In the nozzle of a fire monitor a central stem holds the baffle that shapes the jet. Something must hold that stem on the axis while letting the water past.

The space is a round pocket in the nozzle head, 80 mm across. Downstream it ends on a shoulder whose flat runs in to 72 mm, ahead of a 70 mm bore. Upstream, the end of the nozzle tube closes it, 20 mm from that shoulder, with a 75 mm bore.

The stem has an M10 end, which goes through from downstream up to a 14 mm shoulder. An M10 lock nut, 16 mm across flats, holds it upstream.

At 16 bar the baffle pulls downstream with 6.2 kN. About 2,400 L/min of water or foam flows through, and the baffle's own opening of 1,100 mm² should remain the throttle. We make 200 a year.

Two demands compete: 6.2 kN needs metal, and the flow needs space. I answer with few spokes, thin across the flow and deep along it.

The part is a disc of stainless 316, 79.6 mm across and 20 mm thick, so the tube's end clamps it against the shoulder. Three milled windows leave spokes 7 mm wide. Each carries 2.07 kN. Even as a plain cantilever over the 23 mm from hub to rim, a 7 × 20 mm spoke sees only 102 MPa.

The windows reach out to 68 mm and leave about 2,700 mm² open, some two and a half times the baffle's opening. Their corners are rounded 4.5 mm, which a cutter leaves anyway and which eases the spokes' roots.

The hub is 22 mm across, enough for the nut's 18.5 mm corners, with a 10.5 mm hole for the stem.

The model, in CadQuery:

```python
"""Spider."""

import cadquery as cq

EDGE = 0.5
CLEARANCE = {3: 3.4, 4: 4.5, 5: 5.5, 6: 6.6, 8: 9, 10: 10.5}
HEAD_BORE = 70
SPIDER_T = 20
SPIDER_D = 79.6
SPIDER_HUB = 22
SPIDER_SPOKE = 7
STEM_THREAD = 10


def spider_window():
    """The three openings between the spokes."""
    return (
        cq.Workplane("XY")
        .circle(HEAD_BORE / 2 - 1)
        .circle(SPIDER_HUB / 2)
        .extrude(SPIDER_T)
        .polarArray(HEAD_BORE / 2, 0, 360, 3)
        .rect(HEAD_BORE - SPIDER_HUB / 2, SPIDER_SPOKE)
        .cutBlind(SPIDER_T)
        .edges("|Z")
        .fillet(4.5)
        .rotate((0, 0, 0), (0, 0, 1), 180)
    )


spider = (
    cq.Workplane("XY")
    .circle(SPIDER_D / 2)
    .extrude(SPIDER_T)
    .edges("%CIRCLE")
    .chamfer(EDGE)
    .faces(">Z")
    .workplane(origin=(0, 0, SPIDER_T))
    .hole(CLEARANCE[STEM_THREAD])
    .cut(spider_window())
)

result = spider
```
